- Each landing skid of a survey drone steps down from a thick middle tube to a thin end tube. This piece joins the two on one axis.
- Middle tube: carbon, 16 mm outside, 14 mm bore. Its end face is the datum.
- End tube: carbon, 10 mm outside. It starts 14 mm inside the datum and runs outward to the foot.
- Load: in a drifting 3 g landing a foot takes 142 N upward and 68 N sideways, at worst 104 mm outboard of the datum.
- Grass, mud and rain; never taken apart.
- 80 a year.

Neither carbon tube should be drilled or threaded, so the joint is bonded, and the collar's job is to give both tubes a long, centred glue face. It is turned from 7075-T6 in one piece, and anodised all over before it is glued: in the wet, bare aluminium corrodes where it touches carbon fibre, and 0.05 mm of adhesive can't be trusted to keep the two apart. The sizes here and in the program are those after anodising, so the layer takes nothing from the room for adhesive.

A 13.9 mm spigot goes 14 mm into the middle tube. A 17 mm shoulder stops it at the tube's end face and covers the cut edge. The 10.1 mm bore runs right through, so the end tube is held over 27 mm. Both fits leave 0.05 mm all round for adhesive.

The foot's two forces add up to 157 N, so the bending moment at the datum is 157 N x 104 mm = 16.3 N m. The spigot alone, 13.9 over 10.1 mm, would see 16,300 / 190 = 86 MPa, far below what the alloy yields at.

Outside, the last 5 mm taper from 17 to 13 mm, so only a 1.5 mm step to the thin tube is left to catch grass. The spigot's 0.5 mm chamfer leads it into the tube.

CAD program (FreeCAD, mm):

```python
"""Skid collar, anodised all over before it is glued; the sizes are those after anodising."""

import FreeCAD as App
import Part
from FreeCAD import Vector

SKID_BORE = 14
SKID_TUBE_L = 172
END_D = 10
END_START = 72
SKID_COLLAR_D, SKID_COLLAR_L = 17, 13
BOND = 0.1


def half_section(points):
    """A face of (radius, height) points, to revolve about z."""
    corners = [Vector(r, 0, z) for r, z in points]
    return Part.Face(Part.makePolygon(corners + corners[:1]))


def skid_collar_profile():
    r, spigot, inside = SKID_COLLAR_D / 2, SKID_BORE / 2 - BOND / 2, END_START - SKID_TUBE_L / 2
    return [(spigot - 0.5, inside), (spigot, inside + 0.5), (spigot, 0), (r, 0), (r, SKID_COLLAR_L - 5), (r - 2, SKID_COLLAR_L)]


profile = skid_collar_profile()
hole_r = END_D / 2 + BOND / 2
section = half_section([(hole_r, profile[0][1]), *profile, (hole_r, SKID_COLLAR_L)])
collar = section.revolve(Vector(0, 0, 0), Vector(0, 0, 1), 360)

result = collar
Part.show(result)
```
